- Closes the electronics end of a robot joint, cools its transistors and steadies the central cable tube.
- Datum: the housing's rear rim, 79 mm across. Depths run rearward; x, y from the axis, seen from the rear.
- M2.5 screws on a 72 mm circle at 45°, then every 90°. A plate 75.94 across stands 2.1 proud inside the rim. It and the driver board are notched to 3.8 radius round each screw.
- Tube bearing 17 × 23 × 4, depth 6 to 10. The tube's 14.5 bore stays open.
- Driver board: 74.6 across, bore 27.5, rear face at 7.7; parts on it reach 11.1. Encoder board in front of it: 50 across, bore 17.6, rear face at 3.1.
- Transistor tops at 8.7, x −34.2 to −19.5, y ±10.6, under a 2 mm pad to be squeezed 0.4.
- Reachable from behind: power connectors 10.2 × 5.2, long side at 73.5°, at (4.6, 26.6), (10.6, 24.8), 10.7 high, reaching depth 18.4; sockets up to 5 × 3.2 at (16.3, 19.1), (21.2, 15.1), (26.2, 8.2), (26.6, 1), (25.5, −17.4). Lamps at (15.6, −23.9), (−16, −28.6).
- Dry hall; 1,500 yearly.

Heat and a true bearing seat both point to metal. I use 6061-T6 and turn the outside. Then I bore the seat and mill the inside in one clamping, since the inside centres the cover and its lobes bar turning; the windows are milled last. A die casting would need the seat machined anyway.

The inside is 76 mm across, so it slips over the plate and is centred by it, with a 1.5 mm wall. Lobes of 3.3 mm radius keep metal round the four screws, whose heads sink 2.6 mm. The rear wall is 1.5 mm thick, with its inner face at depth 11.5, clear of the tallest enclosed part at 11.1.

Over the transistors a pedestal comes down to depth 10.3: 8.7 + 2 − 0.4, the squeezed pad.

The bearing sits in a boss 26 mm across, which passes the board's 27.5 mm bore. A shoulder stops it rearward and a groove for a snap ring holds it from the front. The opening behind is 19 mm, wider than the tube's bore.

Three windows with 1 mm corners serve the connectors, and two 2 mm holes the lamps. Their edges are broken 0.2 mm for fingers and cables.

The model, in FreeCAD:

```python
"""Rear cover. Z runs rearward; the housing's rear rim, depth 0 in the brief, lies at z = SEAM = 53.5."""

import math
import FreeCAD as App
import Part
from FreeCAD import Vector

BODY_D = 79
SEAM = 53.5
REAR = 66.5
TUBE_END = 63.5
EDGE = 0.3  # broken edge
LEAD = 0.5  # chamfer round the rear face and at the central opening
GRIP = 0.01  # interference of the tube bearing in its seat; also the tolerance for picking edges
TUBE_BEARING = (17, 23, 4)  # ISO 15, 6703
TUBE_BEARING_Z = TUBE_END - TUBE_BEARING[2]
COVER_GROOVE_D = 23.7
COVER_GROOVE_W = 1.1
PLATE_D = 76
PLATE_BACK = 55.6
ENCODER_BOARD_T = 1
MEZZANINE_H = 3
DRIVER_Z = PLATE_BACK + ENCODER_BOARD_T + MEZZANINE_H
DRIVER_T = 1.6
DRIVER_TOP = DRIVER_Z + DRIVER_T
FET_COLUMNS = (-31.2, -22.5)  # high side, low side
FET_SIZE = (6, 5.2, 1)
PAD_SIZE = (14, 21.5, 2)
PAD_SQUEEZE = 0.4
PAD_X = sum(FET_COLUMNS) / 2
COVER_PCD = 72
COVER_SCREWS = range(45, 405, 90)
COVER_SCREW_HOLE = 2.7
COVER_SINK_D = 4.7
COVER_SINK_DEPTH = 2.6
COVER_CEILING = REAR - 1.5
COVER_OPENING = 19
COVER_RELIEF_D = 21.4  # clear of the tube bearing's inner ring
COVER_SEAT_D = TUBE_BEARING[1] - GRIP
COVER_BOSS_D = 26
COVER_BOSS_FRONT = TUBE_BEARING_Z - COVER_GROOVE_W - 0.8
LOBE_R = 3.3  # round each cover screw
CUTTER_R = 2.2  # inside corners of the cover
WINDOW_R = 1
COVER_EDGE = 0.2  # broken edge of the windows and holes in the rear face
POWER_WINDOW = [(1.4, 34), (15.2, 29.9), (17.3, 23.8), (26, 15.9), (20.9, 9.7), (11.8, 16.8), (-2.6, 20.8)]
SIGNAL_WINDOW = [(22, 10), (29.3, 11.9), (30.7, 5.6), (29.8, 3.6), (29.8, -3.3), (23.3, -3.3), (23.3, 4.4)]
ENABLE_WINDOW = [(22.2, -15), (28.6, -15), (28.6, -20), (22.2, -20)]
LAMP_HOLES = [(15.6, -23.9), (-16, -28.6)]
LAMP_HOLE_D = 2


def polar(circle_d, angle, z=0):
    return Vector(circle_d / 2 * math.cos(math.radians(angle)), circle_d / 2 * math.sin(math.radians(angle)), z)


def line(start, end):
    return Part.LineSegment(start, end).toShape()


def arc(start, centre, end):
    """The shorter arc from start to end."""
    radius = (start - centre).Length
    middle = centre + ((start - centre) + (end - centre)).normalize() * radius
    return Part.Arc(start, middle, end).toShape()


def section(corners):
    """Half section of a round piece, with its chamfers."""
    places = [Vector(d / 2, 0, z) for d, z, *_ in corners]
    points = []
    for i, (d, z, *size) in enumerate(corners):
        here = places[i]
        if size:
            for other in (places[i - 1], places[(i + 1) % len(places)]):
                points.append(here + (other - here).normalize() * size[0])
        else:
            points.append(here)
    return Part.Face(Part.makePolygon(points + points[:1]))


def window(corners):
    places = [Vector(x, y, COVER_CEILING) for x, y in corners]
    bends = []
    for i, here in enumerate(places):
        back = (places[i - 1] - here).normalize()
        ahead = (places[(i + 1) % len(places)] - here).normalize()
        half = back.getAngle(ahead) / 2
        reach = WINDOW_R / math.tan(half)
        centre = here + (back + ahead).normalize() * (WINDOW_R / math.sin(half))
        bends.append((here + back * reach, centre, here + ahead * reach))
    edges = []
    for i, bend in enumerate(bends):
        edges += [arc(*bend), line(bend[2], bends[(i + 1) % len(bends)][0])]
    return Part.Face(Part.Wire(edges))


COVER_SECTION = [
    (COVER_SEAT_D, SEAM), (BODY_D, SEAM, EDGE), (BODY_D, REAR, LEAD), (COVER_OPENING, REAR, LEAD), (COVER_OPENING, COVER_CEILING + EDGE),
    (COVER_RELIEF_D, COVER_CEILING + EDGE), (COVER_RELIEF_D, TUBE_END), (COVER_SEAT_D, TUBE_END), (COVER_SEAT_D, TUBE_BEARING_Z),
    (COVER_GROOVE_D, TUBE_BEARING_Z), (COVER_GROOVE_D, TUBE_BEARING_Z - COVER_GROOVE_W), (COVER_SEAT_D, TUBE_BEARING_Z - COVER_GROOVE_W)]
PEDESTAL_W = PAD_SIZE[1] + 1
PEDESTAL_Z = DRIVER_TOP + FET_SIZE[2] + PAD_SIZE[2] - PAD_SQUEEZE


def wall(start, end):
    """Stretch of the cover's inner wall between two angles."""
    return Part.Arc(polar(PLATE_D, start), polar(PLATE_D, (start + end) / 2), polar(PLATE_D, end)).toShape()


def pedestal(start, end):
    """The inner wall between two angles, going round the pedestal on its way."""
    x, y = PAD_X + PAD_SIZE[0] / 2, PEDESTAL_W / 2
    cutter_d = PLATE_D - 2 * CUTTER_R
    flare = math.degrees(math.asin((y + CUTTER_R) / (cutter_d / 2)))
    upper, lower = polar(cutter_d, 180 - flare), polar(cutter_d, 180 + flare)
    return [
        wall(start, 180 - flare),
        arc(polar(PLATE_D, 180 - flare), upper, Vector(upper.x, y, 0)),
        line(Vector(upper.x, y, 0), Vector(x - 1, y, 0)),
        arc(Vector(x - 1, y, 0), Vector(x - 1, y - 1, 0), Vector(x, y - 1, 0)),
        line(Vector(x, y - 1, 0), Vector(x, 1 - y, 0)),
        arc(Vector(x, 1 - y, 0), Vector(x - 1, 1 - y, 0), Vector(x - 1, -y, 0)),
        line(Vector(x - 1, -y, 0), Vector(lower.x, -y, 0)),
        arc(Vector(lower.x, -y, 0), lower, polar(PLATE_D, 180 + flare)),
        wall(180 + flare, end)]


def cover_room(bottom, top, deep=False):
    """The cover's inside, giving way to the four cover screws; deeper down it goes round the pedestal over the transistors."""
    cutter_d = PLATE_D - 2 * CUTTER_R
    a, b, c = cutter_d / 2, COVER_PCD / 2, LOBE_R + CUTTER_R
    turn = math.degrees(math.acos((a ** 2 + b ** 2 - c ** 2) / (2 * a * b)))
    edges = []
    for angle in COVER_SCREWS:
        screw = polar(COVER_PCD, angle)
        before, after = polar(cutter_d, angle - turn), polar(cutter_d, angle + turn)
        lobe_start = screw + (before - screw) * (LOBE_R / c)
        lobe_end = screw + (after - screw) * (LOBE_R / c)
        edges += [
            arc(polar(PLATE_D, angle - turn), before, lobe_start),
            Part.Arc(lobe_start, polar(COVER_PCD - 2 * LOBE_R, angle), lobe_end).toShape(),
            arc(lobe_end, after, polar(PLATE_D, angle + turn))]
        if deep and angle == 135:
            edges += pedestal(angle + turn, angle + 90 - turn)
        else:
            edges.append(wall(angle + turn, angle + 90 - turn))
    room = Part.Face(Part.Wire(edges)).translated(Vector(0, 0, bottom))
    return room.extrude(Vector(0, 0, top - bottom))


cover = section(COVER_SECTION).revolve(Vector(0, 0, 0), Vector(0, 0, 1), 360)

room = cover_room(SEAM, PEDESTAL_Z).fuse(cover_room(PEDESTAL_Z, COVER_CEILING, deep=True)).removeSplitter()
boss = Part.makeCylinder(COVER_BOSS_D / 2, REAR - COVER_BOSS_FRONT, Vector(0, 0, COVER_BOSS_FRONT))
cover = cover.cut(room.cut(boss)).removeSplitter()
cover = cover.makeChamfer(EDGE, [
    e for e in cover.Edges
    if isinstance(e.Curve, Part.Circle) and abs(e.Curve.Radius - COVER_SEAT_D / 2) < GRIP and e.Curve.Center.z < COVER_BOSS_FRONT + GRIP])

holes = []
for angle in COVER_SCREWS:
    holes.append(Part.makeCylinder(COVER_SCREW_HOLE / 2, REAR - SEAM + 2, polar(COVER_PCD, angle, SEAM - 1)))
    holes.append(Part.makeCylinder(COVER_SINK_D / 2, COVER_SINK_DEPTH, polar(COVER_PCD, angle, REAR - COVER_SINK_DEPTH)))
for corners in (POWER_WINDOW, SIGNAL_WINDOW, ENABLE_WINDOW):
    holes.append(window(corners).extrude(Vector(0, 0, REAR - COVER_CEILING)))
for x, y in LAMP_HOLES:
    holes.append(Part.makeCylinder(LAMP_HOLE_D / 2, REAR - COVER_CEILING, Vector(x, y, COVER_CEILING)))
for hole in holes:
    cover = cover.cut(hole)
cover = cover.removeSplitter()

mouths = [
    e for e in cover.Edges
    if e.CenterOfMass.z > REAR - GRIP and math.hypot(e.CenterOfMass.x, e.CenterOfMass.y) > COVER_BOSS_D / 2]
cover = cover.makeChamfer(COVER_EDGE, mouths)

result = cover
Part.show(result)
```
